Floor of a test block that houses a small balance beam.
- Datum: middle of the front edge; y to the back.
- Walls stand on it: the front one 235 × 12, and two sides 12 thick from y = 12 to 218, flush with its edges. They have M4 threads in their lower edges at (±94, 6), (±111.5, 25) and (±111.5, 193).
- Pivot block, 25 square, at (0, 116): four M3 threads at ±9.25, ±9.5 from its middle, and two 3 mm dowels at ±8.5 along y that stand out 6. The beam must meet a punch 60 in front of the pivot within 0.2 sideways.
- The pivot presses down with 35 N.
- An M5 stop screw with lock nut stands at (0, 176).
- A base plate lies below, with M5 screws coming up at (±80, 22) and (±80, 196). Nothing may stand out toward it.
- Three a year; clear, so that visitors see the beam.

This plate locates both the walls and the beam, so its important holes are cut from one side in one set-up. It is milled from 12 mm polycarbonate, which is clear and takes threads without the cracking that acrylic is prone to.

The M4 holes are countersunk from below. Their cones centre the walls as the screws go in, so no extra dowels are needed there.

The pivot block is aimed by its dowels. Their holes are 3.03 mm: 0.03 of play over 17 mm becomes 0.03 × 60 / 17 = 0.1 mm at the punch. The four M3 screws only hold, in clearance holes with counterbores 3.5 deep that sink their heads.

Five holes are tapped M5 right through, four for the base's screws and one for the stop. The full 12 mm of thread suits a soft material.

CAD program (build123d, mm):

```python
"""Block floor. Countersunk screws centre the walls on it."""

from build123d import *

BLOCK_W = 235
BLOCK_D = 218
PLATE = 12
FRONT_SCREW_X, SIDE_SCREW_Y = 94, (25, 193)
WALL_SCREWS = [(i * FRONT_SCREW_X, PLATE / 2) for i in (-1, 1)] + [(i * (BLOCK_W - PLATE) / 2, y) for i in (-1, 1) for y in SIDE_SCREW_Y]
BASE_SCREWS = [(x, y) for x in (-80, 80) for y in (22, 196)]
PIVOT_Y = 116
ARM = 60
VESSEL_Y = PIVOT_Y + ARM
PIVOT_SCREWS = [(x, y) for x in (-9.25, 9.25) for y in (-9.5, 9.5)]
PIVOT_DOWELS = [(0, -8.5), (0, 8.5)]
PIVOT_DOWEL_HOLE = 3.03
CLEAR = {3: 3.4, 4: 4.5, 5: 5.5, 6: 6.6}
SINK = {3: 6.72, 4: 8.96, 5: 11.2}
COUNTERBORE = {3: (6, 3.5), 5: (10, 2.9)}  # M5 for a button head
EDGE = 0.3  # broken edges and lead-ins
HANG = (Align.CENTER, Align.CENTER, Align.MAX)
FROM_FRONT = (Align.CENTER, Align.MIN, Align.MIN)


def underside(points, z=0):
    return [Location((x, y, z), (180, 0, 0)) for x, y in points]


def countersunk(size):
    CounterSinkHole(CLEAR[size] / 2, SINK[size] / 2, counter_sink_angle=90)


def counterbored(size):
    d, depth = COUNTERBORE[size]
    CounterBoreHole(CLEAR[size] / 2, d / 2, depth)


def lead_in(d):
    Cone(d / 2 - EDGE, d / 2 + EDGE, 2 * EDGE, align=HANG, mode=Mode.SUBTRACT)


with BuildPart() as floor:
    Box(BLOCK_W, BLOCK_D, PLATE, align=FROM_FRONT)
    with Locations(*underside(WALL_SCREWS)):
        countersunk(4)
    with Locations((0, PIVOT_Y)), Locations(*underside(PIVOT_SCREWS)):
        counterbored(3)
    with Locations((0, PIVOT_Y, PLATE)), Locations(*PIVOT_DOWELS):
        Hole(PIVOT_DOWEL_HOLE / 2)
        lead_in(PIVOT_DOWEL_HOLE)
    with Locations(*BASE_SCREWS, (0, VESSEL_Y)):
        Hole(5 / 2)

result = floor.part
```
